This part holds the motor of a robot joint over its strain wave gear. Heights count from its seat on the gear's mount. The gear ring, 85 mm across, stands 4.5 mm above that seat, and its screw heads reach 8.5 mm. A 52 x 7 mm bearing starts at 6.5 mm. The stator, 85 x 13 mm, starts at 18 mm, with windings 81.4 mm across and 5.5 mm long at each end. A support plate seats at 45.5 mm and centres in an 85 mm bore.

Four M4 screws on a 98 mm circle clamp the stack with about 5 kN each, and a 4 mm dowel at 48 mm radius clocks each end face. The brake stops the motor with a knock. Motor leads leave at 90° to the passing cables; both ways are 14 mm wide. Four M3 studs on the screws' circle, at 45° to these ways, stick out 1.5 mm under the support plate. The housing's bore is 106.4 mm. We need 9,000 a year.

Gear, bearing and stator must share one axis, so a single piece holds all three. At 9,000 a year I die-cast it in A380 and turn the seats from both sides, since a casting alone can't hold them.

An 85 mm register drops over the gear ring. Above the screw heads, with 0.5 mm to spare, lies a 3 mm floor that carries the bearing against a shoulder. The stator rests on a 1 mm step in a bore of 85.05 mm, which leaves a 0.025 mm glue line.

The wall is a little over 3 mm thick and ends in a 5 mm flange, 105 mm across. Below the flange the casting is open outside the wall, except for a boss at the dowel and a pair of ribs beside each clamping screw. The ribs take the clamp force down to the seat. They have 1.8° of draft and the wall 0.8°, so the die can open along the axis. The two cable ways are notched afterwards.

The part in FreeCAD (millimetres):

```python
"""Large stator carrier. z = 44.5 is its seat on the gear's mount; x points to the passing cables."""

import FreeCAD as App
import Part
from FreeCAD import Vector
from math import cos, hypot, radians, sin, tan

FIT = 0.01
BOND = 0.025  # glue line
LEAD = 0.5  # lead-in chamfer
EDGE = 0.3  # broken edge
CLEAR = {2: 2.4, 3: 3.4, 4: 4.5, 5: 5.5, 6: 6.6, 8: 8.5}
STANDOFF_STUD = 5
CARRIER_DRAFT = 0.8
RIB_DRAFT = 1.8
RIB_ROOT = 0.8
FLANGE_TOP = 1
NOTCH_CORNER = 3.5


class LARGE:
    """A group of named sizes."""

    post_r = 49
    posts = {45: 25, 135: 10, 225: 10, 315: 25}
    # housing's inside
    inner = 52.5
    # crossed roller bearing and output
    race_wide = 15
    # strain wave gear, size 25
    gear_r = 42.5
    gear_wide = 10
    cup = 21
    gear_recess = 5.5
    gear_screws = (37.5, 12, 0, 4, 18)
    front = (40, 52, 7)
    # motor
    stator_r = 42.5
    stack_z = 62.5
    stack = 13
    carrier_wall = 3
    carrier_floor = 3
    carrier_top = 90
    carrier_flange = 5
    tie_screws = (49, 4, 30, 4, 55)
    carrier_rib = 2
    carrier_boss = 7
    carrier_pin = (48, 1, 160, 4, 10)
    # brake and encoders
    plate_z = 88.5
    plate = 5
    notch_r = 46
    notch = 14
    lead_angle = 90


j = LARGE
# levels that follow from the stack
j.race_z = FLANGE_TOP + 1
j.web_z = j.race_z + j.race_wide
j.cup_z = j.web_z + 1
j.gear_z = j.cup_z + j.cup
j.gear_top = j.gear_z + j.gear_wide
j.carrier_z = j.gear_z + j.gear_recess
j.front_z = j.gear_top + 2
j.plate_top = j.plate_z + j.plate
j.upper_pin_z = j.plate_top - LEAD - j.carrier_pin[4]
j.pin_deep = j.carrier_pin[4] / 2 + 1
ORIGIN, AXIS = Vector(0, 0, 0), Vector(0, 0, 1)


def section(*corners):
    """Half section of a round piece through corners (r, z) or (r, z, chamfer)."""
    points = []
    for k, c in enumerate(corners):
        p = Vector(c[0], 0, c[1])
        if len(c) == 3:
            for q in (corners[k - 1], corners[(k + 1) % len(corners)]):
                side = Vector(q[0], 0, q[1]) - p
                points.append(p + side * (c[2] / side.Length))
        else:
            points.append(p)
    return Part.Face(Part.makePolygon(points + points[:1]))


def slope(angle):
    return tan(radians(angle))


def polar(r, angle, z=0):
    return Vector(r * cos(radians(angle)), r * sin(radians(angle)), z)


def circle_of(screws, z=0):
    r, count, first = screws[:3]
    return [polar(r, first + k * 360 / count, z) for k in range(count)]


def holes(points, r, depth):
    """Cylinders from the points, upwards or, with a negative depth, downwards."""
    return [Part.makeCylinder(r, abs(depth), p + Vector(0, 0, min(depth, 0))) for p in points]


def clearance_holes(screws, z, depth):
    return holes(circle_of(screws, z), CLEAR[screws[3]] / 2, depth)


def dowel_holes(pins, z, depth, play=0):
    return holes(circle_of(pins, z), pins[3] / 2 + play, depth)


def notch(r, wide, z, high):
    """Cable way, open to the rim."""
    way = Part.makeBox(30, wide, high, Vector(r, -wide / 2, z))
    corners = [e for e in way.Edges if abs(e.CenterOfMass.x - r) < 0.001 and e.BoundBox.ZLength > high / 2]
    return way.makeFillet(NOTCH_CORNER, corners)


def carrier_levels(j):
    """The bearing's lip, the floor's underside and top, the flange's underside."""
    under = j.gear_top + j.gear_screws[3] + 0.5
    return j.front_z - 1.3, under, under + j.carrier_floor, j.carrier_top - j.carrier_flange


def stator_carrier_section(j):
    """Through a rib."""
    seat, (lip, under, floor, _) = j.front[1] / 2 + FIT, carrier_levels(j)
    return section((j.gear_r, j.carrier_z, EDGE), (j.inner, j.carrier_z, EDGE), (j.inner, j.carrier_top, EDGE),
                   (j.stator_r + BOND, j.carrier_top, EDGE), (j.stator_r + BOND, j.stack_z), (j.stator_r - 1, j.stack_z), (j.stator_r - 1, floor),
                   (seat, floor, EDGE), (seat, j.front_z), (seat - 1, j.front_z), (seat - 1, lip), (seat + 1.5, lip), (seat + 1.9, under, 0.7), (j.gear_r, under))


def drafted_rib(r, angle, aside, long, wide, z, high):
    """A radial rib that widens upwards."""
    wires = []
    for up in (0, high):
        x, y = long / 2 + up * slope(RIB_DRAFT), wide / 2 + up * slope(RIB_DRAFT)
        wires.append(Part.makePolygon([Vector(r + a * x, aside + b * y, z + up)
                                       for a, b in ((-1, -1), (1, -1), (1, 1), (-1, 1), (-1, -1))]))
    return Part.makeLoft(wires, True, True).rotated(ORIGIN, AXIS, angle)


def carrier_bays(j):
    """What is cast away under the flange: all but the wall, a rib on each side of each tie screw, and the dowel's boss."""
    flange, wall, low = carrier_levels(j)[3], j.stator_r + j.carrier_wall, j.carrier_z - 1
    high = flange - low
    base = Vector(0, 0, low)
    ring = Part.makeCylinder(j.inner + 2, high, base)
    ring = ring.cut(Part.makeCone(wall, wall + high * slope(CARRIER_DRAFT), high, base))
    ring = ring.rotated(ORIGIN, AXIS, j.carrier_pin[2])  # the seam lies in the dowel's boss

    long = 2 * (j.inner - j.stator_r)
    apart = CLEAR[j.tie_screws[3]] + EDGE + 2 * high * slope(RIB_DRAFT) + j.carrier_rib
    r, count, first = j.tie_screws[:3]
    ribs = [drafted_rib(r, first + k * 360 / count, side * apart / 2, long, j.carrier_rib, low, high + 1)
            for k in range(count) for side in (-1, 1)]
    ribs.append(drafted_rib(j.carrier_pin[0], j.carrier_pin[2], 0, long, j.carrier_boss, low, high + 1))
    bays = ring.cut(ribs)

    roots = []
    for e in bays.Edges:
        middle = e.valueAt((e.FirstParameter + e.LastParameter) / 2)
        if middle.z > j.carrier_z and hypot(middle.x, middle.y) < j.inner:
            roots.append(e)
    return bays.makeFillet(RIB_ROOT, roots)


def lead_slot_z(j):
    return j.stack_z + j.stack + 0.3


bays, through = carrier_bays(j), j.carrier_flange + RIB_ROOT
carrier = stator_carrier_section(j).revolve(ORIGIN, AXIS, 360)
carrier = carrier.rotated(ORIGIN, AXIS, j.lead_angle)  # the seam lies under the lead slot
carrier = carrier.cut(bays)

cuts = dowel_holes(j.carrier_pin, j.carrier_z, j.pin_deep, FIT)
cuts += dowel_holes(j.carrier_pin, j.carrier_top, j.upper_pin_z - 1 - j.carrier_top)
cuts += clearance_holes(j.tie_screws, j.carrier_top, -through)
cuts += holes([polar(j.post_r, angle, j.carrier_top) for angle in j.posts], CLEAR[3] / 2, -STANDOFF_STUD / 2)
cuts.append(notch(j.notch_r, j.notch, j.carrier_top - through, through))
lead_slot = Part.makeBox(30, j.notch, j.carrier_top, Vector(j.stator_r - 15, -j.notch / 2, lead_slot_z(j)))
cuts.append(lead_slot.rotated(ORIGIN, AXIS, j.lead_angle))
carrier = carrier.cut(cuts)

result = carrier
Part.show(result)
```
